Students often add wiring to their robot after it is built. They would like a spare eye ready on the rail that crosses the middle of the frame, to keep later leads off the moving arm below.

- The rail's top face is 15 mm wide, with a slot along its centre for M3 slot nuts.
- The leads cross the rail at right angles.
- Room for four leads of 2.8 mm, side by side.
- A snagged lead may pull upward with 20 N.
- It must be movable along the rail with a hex key from above.
- Indoors; one a year.

Leads that cross the rail need an eye that runs across it, with a screw beside the eye. The block is as wide as the rail, 15 mm, and 26 mm long.

The eye is a slot of 12 x 6 mm with round ends. Four leads of 2.8 mm take 11.2 mm in a row and fit. Under it lie 4 mm of plastic, above it 3 mm. With a 20 N pull over the 12 mm span, the bridge sees 20 x 12 / 8 = 30 N mm, or 1.3 MPa. The foot is loaded more: the pull acts 13 mm from its screw, which gives 260 N mm and about 8 MPa at the hole. PETG stands that well.

Next to the eye the block drops to a 4 mm foot with a 3.4 mm hole, open from above for the key.

It is printed in PETG, lying on its side. The eye then stands upright in the printer and needs no support, and the strands run round it, the way the lead pulls.

The model, in FreeCAD:

```python
"""Cable guide. A spare eye on the spine rail; no lead runs through it."""

import FreeCAD as App
import Part
from FreeCAD import Vector

M3_CLEAR = 3.4
RAIL = 15
FOOT_T = 4
GUIDE_L = 26
GUIDE_H = 13

corner = Vector(-RAIL / 2, -GUIDE_L / 2, 0)
foot = Part.makeBox(RAIL, GUIDE_L, FOOT_T, corner)
block = Part.makeBox(RAIL, GUIDE_L - 9, GUIDE_H, corner)
body = foot.fuse(block).removeSplitter()

# Slot 12 x 6 overall, centred on y = -4.5, z = 7
x = -RAIL
p1 = Vector(x, -7.5, 4)
p2 = Vector(x, -1.5, 4)
p3 = Vector(x, -1.5, 10)
p4 = Vector(x, -7.5, 10)
slot = Part.Wire([
    Part.LineSegment(p1, p2).toShape(),
    Part.Arc(p2, Vector(x, 1.5, 7), p3).toShape(),
    Part.LineSegment(p3, p4).toShape(),
    Part.Arc(p4, Vector(x, -10.5, 7), p1).toShape(),
])
eye = Part.Face(slot).extrude(Vector(2 * RAIL, 0, 0))

hole = Part.makeCylinder(M3_CLEAR / 2, FOOT_T + 2, Vector(0, GUIDE_L / 2 - 4.5, -1))

result = body.cut(eye).cut(hole).removeSplitter()
Part.show(result)
```
